An aircraft motor stands on this plate at the end of an arm. Take the motor's axis as origin, with x pointing outward along the arm. The motor's base is 50 mm across and is held from below by four M4 screws on a 30 × 30 mm square. The retaining screw of its shaft, with a 9 mm washer, must be reached from below. Clamps under the plate are drawn up by M3 bolts at (±25, ±18) mm. The motor's three leads, in a sleeve 13 × 5 mm, come down at x = 48.5 and turn back into the arm tube, whose end is at x = 32.5; a connector 16.4 mm across goes the same way first. The motor lifts with up to 50 N and twists with 1.25 N m. Production is 2,400 a year, and price matters.

A flat plate with a few holes does the whole job, so it is routed from 3 mm phenolic laminate, which is cheap and doesn't conduct beside the motor's leads.

The clamps stand 50 mm apart and the motor's screws 30 mm, so half the lift acts 10 mm from the clamp bolts: 25 N × 10 mm = 250 N mm. Across the M4 holes about 37 mm of width remain, with a section modulus of 55 mm³. The stress is under 5 MPa.

The outline is a strip 46 mm wide with a bulge of 27 mm radius under the motor's base. It ends 5 mm behind the inner bolts. Outward it runs on to x = 58 as a rounded nose, which surrounds the leads.

The window there is 19 × 30 mm with 7 mm corners, from x = 33 to 52. The connector passes through it, and the sleeve then hangs inside with about 1 mm to the outer edge. A 13 mm hole in the middle gives access to the shaft's screw.

The model, in build123d:

```python
"""Motor plate."""

import math
from build123d import *

SHEET = 3
M3_CLEAR = 3.4
M4_CLEAR = 4.5
PRESS_NUT_EDGE = 5
CLAMP_BOLT_Y = 18
MOTOR_CLAMP_X = 25
STRIP_HALF = CLAMP_BOLT_Y + PRESS_NUT_EDGE  # half the strip's width
CAGE_BULGE, CAGE_END, CAGE_NOSE = 27, MOTOR_CLAMP_X + PRESS_NUT_EDGE, 58
LEAD_WINDOW, LEAD_WINDOW_X = (19, 30), 42.5
MOTOR_BOLTS = 30  # four M4 on 30 x 30
BASE_BORE = 13


def corners(x, y):
    return [(x, y), (-x, y), (-x, -y), (x, -y)]


def square(side):
    return corners(side / 2, side / 2)


CAGE_BOLTS = corners(MOTOR_CLAMP_X, CLAMP_BOLT_Y)


def rounded_outline(points):
    """A face through (x, y, corner radius)."""
    with BuildSketch() as sketch:
        Polygon(*[p[:2] for p in points], align=None)
        for radius in sorted({p[2] for p in points} - {0}):
            fillet([v for v in sketch.vertices() if any(math.dist((v.X, v.Y), (x, y)) < 0.001 for x, y, r in points if r == radius)], radius)
    return sketch.sketch


def cage_outline(nose, nose_radius):
    strip = rounded_outline([(-CAGE_END, -STRIP_HALF, 2), (nose, -STRIP_HALF, nose_radius), (nose, STRIP_HALF, nose_radius), (-CAGE_END, STRIP_HALF, 2)])
    with BuildSketch() as outline:
        add(strip)
        Circle(CAGE_BULGE)
        fillet(outline.vertices().filter_by(lambda v: abs(math.hypot(v.X, v.Y) - CAGE_BULGE) < 0.01), 12)
    return outline.sketch


outline = cage_outline(CAGE_NOSE, 15)
with BuildPart() as plate:
    with BuildSketch():
        add(outline)
        with Locations((LEAD_WINDOW_X, 0)):
            RectangleRounded(*LEAD_WINDOW, 7, mode=Mode.SUBTRACT)
        with Locations(*CAGE_BOLTS):
            Circle(M3_CLEAR / 2, mode=Mode.SUBTRACT)
        with Locations(*square(MOTOR_BOLTS)):
            Circle(M4_CLEAR / 2, mode=Mode.SUBTRACT)
        Circle(BASE_BORE / 2, mode=Mode.SUBTRACT)  # reaches the shaft screw
    extrude(amount=SHEET)

result = plate.part
```
